- A recessed box behind a small door in a robot's side: charging socket, battery isolator and brake release switch.
- Datum: middle of the door opening, on the shell's inner face; x to the rear, y up, z outward.
- Opening: 111 x 130 mm. M5 studs with 1 mm high heads at (±71, ±45).
- Door: turns on a 3 mm pin along y at x = 35, z = -8. Its hinge bracket is 116 mm high. The door's back lies 8 mm from the pin's axis, and its tail reaches 18.9 mm past the pin. It must stop at 90 degrees and keep its height in the opening.
- Three 22 mm panel devices, with collars up to 36 mm and knobs standing up to 20 mm out.
- An M10 push latch, 37 mm long, whose tip meets the closed door's back.
- Operated by hand, indoors; 150 a year.

Box, hinge, door stop and latch mount would be several pieces in sheet metal. At 150 a year one nylon print holds them all without a tool, so it is PA12 with 3 mm walls.

The box is 122 x 142 mm outside, so its walls stand clear of the opening. The open door's tail swings to 27 mm deep; a total depth of 37 mm leaves 7 mm behind it. A rib on the back wall meets the tail and stops the door at 90 degrees.

Two bosses hold the pin. The lower leaves 0.1 mm under the bracket and the upper 0.7 mm over it, so the door rests on the lower one and keeps its height. The pin's 3.1 mm holes are drilled in line after printing.

The devices sit one above another in 22.3 mm holes, 42 mm apart, beside the latch in its 16 mm high boss. Ears with 6 mm holes, set 1 mm back for the studs' heads, carry the box.

The model, in FreeCAD:

```python
"""Charge bay. The box behind the door; z = 0 lies on the shell's inside."""

import FreeCAD as App
import Part
from FreeCAD import Vector

SKIN = 1.5  # sheet of the shells
PANEL_HOLE = 22.3
HINGE_IN, HINGE_BACK, HINGE_SPAN, HINGE_PIN = 9.5, 35, 116, 3  # from the skin, from the door's middle
BOX, BOX_WALL, BOX_STUDS = (122, 142, 37), 3, (142, 90)
HINGE_BORE = HINGE_PIN + 0.1
HINGE_PLAY = (0.1, 0.7)  # under and over the door's bracket, which stands on the lower boss
LATCH_AT, LATCH_BOSS, INLET_AT, RELEASE_AT, ISOLATOR_AT = (-44, 0), 16, (-12, -42), (-8, 0), (-12, 42)
STUD_HOLE = 6
STUD_HEAD = (12, 1)  # of the weld studs inside the shells


def grid(dx, dy):
    return [(s * dx / 2, t * dy / 2) for s in (1, -1) for t in (1, -1)]


def holes(spots, d):
    return [Part.makeCylinder(d / 2, BOX[2] + 2, Vector(x, y, -BOX[2] - 1)) for x, y in spots]


def rounded_box(dx, dy, dz, r):
    """Box with rounded upright edges, its top centred on the origin."""
    box = Part.makeBox(dx, dy, dz, Vector(-dx / 2, -dy / 2, -dz))
    return box.makeFillet(r, [e for e in box.Edges if e.BoundBox.ZLength > dz / 2])


def slot(length, width, thick, y, top):
    """Plate with round ends along x, its top face at z = top."""
    r = width / 2
    x = length / 2 - r
    a, b = Vector(-x, y - r, top), Vector(x, y - r, top)
    c, d = Vector(x, y + r, top), Vector(-x, y + r, top)
    wire = Part.Wire([
        Part.LineSegment(a, b).toShape(),
        Part.Arc(b, Vector(x + r, y, top), c).toShape(),
        Part.LineSegment(c, d).toShape(),
        Part.Arc(d, Vector(-x - r, y, top), a).toShape(),
    ])
    return Part.Face(wire).extrude(Vector(0, 0, -thick))


wide, high, deep = BOX
back, pin = BOX_WALL - deep, (HINGE_BACK, SKIN - HINGE_IN)

part = rounded_box(wide, high, deep, 8)
part = part.multiFuse([
    slot(BOX_STUDS[0] + 16, 16, BOX_WALL, s * BOX_STUDS[1] / 2, -STUD_HEAD[1]) for s in (-1, 1)
])
part = part.cut(holes(grid(*BOX_STUDS), STUD_HOLE))
part = part.cut(rounded_box(wide - 2 * BOX_WALL, high - 2 * BOX_WALL, -back, 5))

added = []
for way, play in zip((-1, 1), HINGE_PLAY):  # bosses that set the door's height
    added.append(Part.makeCylinder(
        5,
        (high - HINGE_SPAN) / 2 - 1 - play,
        Vector(pin[0], way * (HINGE_SPAN / 2 + play), pin[1]),
        Vector(0, way, 0),
    ))
# the open door's tail meets this rib
added.append(Part.makeBox(10, 90, pin[1] - 16 - back, Vector(pin[0] + HINGE_IN - SKIN - 10, -45, back)))
added.append(Part.makeCylinder(9, LATCH_BOSS, Vector(*LATCH_AT, back)))
part = part.multiFuse(added).removeSplitter()

part = part.cut(Part.makeCylinder(HINGE_BORE / 2, 2 * high, Vector(pin[0], -high, pin[1]), Vector(0, 1, 0)))
part = part.cut(holes([LATCH_AT], 2 * 5.25))
part = part.cut(holes([INLET_AT, RELEASE_AT, ISOLATOR_AT], PANEL_HOLE))

result = part.removeSplitter()
Part.show(result)
```
